This part holds the bearings of a robot's driven wheel, so that the gearbox behind it carries no wheel load. From the gearbox's face, a 15 mm plate with an 80 mm bore comes first; the gearbox's pilot fills the first 3 mm of that bore. Two 35 x 72 x 17 mm ball bearings start at 10 and 50 mm, and a 45 x 72 x 8 mm shaft seal starts at 68 mm. The plate has four M8 threads on a 110 mm circle, and the gearbox four M6 threads on a 100 mm circle, turned by 45 degrees. The wheel presses with up to 2.5 kN at 53 mm; it turns around the part with a 154 mm hollow from 28 mm and a 92 mm one from 68 mm, and the axle's flange begins at 78 mm. Six hundred are needed a year.

Everything here is round and shares one axis, so the carrier is turned from C45 in two set-ups and its flange is drilled on the mill.

A spigot of 79.96 mm enters the plate's bore from 5 to 15 mm, 2 mm clear of the gearbox's pilot. Carrier and gearbox are thus centred by the same bore. The flange behind it, 128 mm across and 12 thick, takes four M8 screws into the plate and lets four M6 screws through to the gearbox.

Inside, two seats of 71.98 mm press on the outer rings. A shoulder of 65 mm bore, from 27 to 50 mm, keeps them apart. The load at 53 mm falls between the bearings' centres at 18.5 and 58.5 mm, so the outer one takes 2.5 x 34.5/40 = 2.2 kN and neither is loaded by an overhang.

The outer seat runs on to 76 mm and holds the seal as well. The barrel is 86 mm across: a 7 mm wall, with 3 mm of air to the wheel and 2 mm to the axle's flange.

CAD program (build123d, mm):

```python
"""Bearing carrier. Holds two 6207 bearings and the lip seal; its spigot shares the bore of the plate (the rocker) with the gearbox's pilot."""

import math
from build123d import *

CLEAR = {3: 3.4, 4: 4.5, 5: 5.5, 6: 6.6, 8: 9, 10: 11, 12: 13.5}  # ISO 273, medium
PILOT_FIT = 0.04
HOUSING_FIT = 0.02  # N7, off the bore for a bearing's outer ring
LEAD_IN = 0.5
GEAR_PILOT = 80
GEAR_PCD = 100
ROCKER_T = 15
CARRIER_D, CARRIER_FLANGE, CARRIER_FLANGE_T, CARRIER_PCD, CARRIER_ENDS = 86, 128, 12, 110, (5, 76)
BEARING_6207 = (35, 72, 17)
BEARING_AT = (10, 50)
CUT = Mode.SUBTRACT


def ring_of(pcd, count, start=0):
    return [(pcd / 2 * math.cos(a), pcd / 2 * math.sin(a)) for a in (math.radians(start + 360 * k / count) for k in range(count))]


def discs(d, points=((0, 0),), mode=Mode.ADD):
    with Locations(*points):
        Circle(d / 2, mode=mode)


def boss(d, z0, z1, points=((0, 0),), plane=Plane.XY, mode=Mode.ADD):
    """In a part: cylinders between two heights over a plane."""
    with BuildSketch(plane.offset(z0)) as section:
        discs(d, points)
    extrude(section.sketch, amount=z1 - z0, mode=mode)


def bore(d, z0, z1, points=((0, 0),), plane=Plane.XY):
    boss(d, z0, z1, points, plane, CUT)


def half_section(*corners):
    """A lathe profile from (diameter, z) corners; a third number chamfers that corner, or rounds it if it is negative."""
    with BuildSketch(Plane.XZ) as section:
        Polygon(*[(c[0] / 2, c[1]) for c in corners], align=None)
        for d, z, size in (c for c in corners if len(c) == 3):
            (chamfer if size > 0 else fillet)(section.vertices().sort_by_distance((d / 2, z, 0))[0], abs(size))
    return section.sketch


(z0, z1), seat, width, spigot = CARRIER_ENDS, BEARING_6207[1] - HOUSING_FIT, BEARING_6207[2], GEAR_PILOT - PILOT_FIT
flange = ROCKER_T + CARRIER_FLANGE_T
with BuildPart() as carrier:
    revolve(half_section((seat, z0, LEAD_IN), (spigot, z0, LEAD_IN), (spigot, ROCKER_T), (CARRIER_FLANGE, ROCKER_T, LEAD_IN), (CARRIER_FLANGE, flange, LEAD_IN),
                         (CARRIER_D, flange), (CARRIER_D, z1, 1), (seat, z1, 1), (seat, BEARING_AT[1]), (seat - 7, BEARING_AT[1]),
                         (seat - 7, BEARING_AT[0] + width), (seat, BEARING_AT[0] + width)))
    bore(CLEAR[8], ROCKER_T, flange, ring_of(CARRIER_PCD, 4))
    bore(CLEAR[6], ROCKER_T, flange, ring_of(GEAR_PCD, 4, 45))

result = carrier.part
```
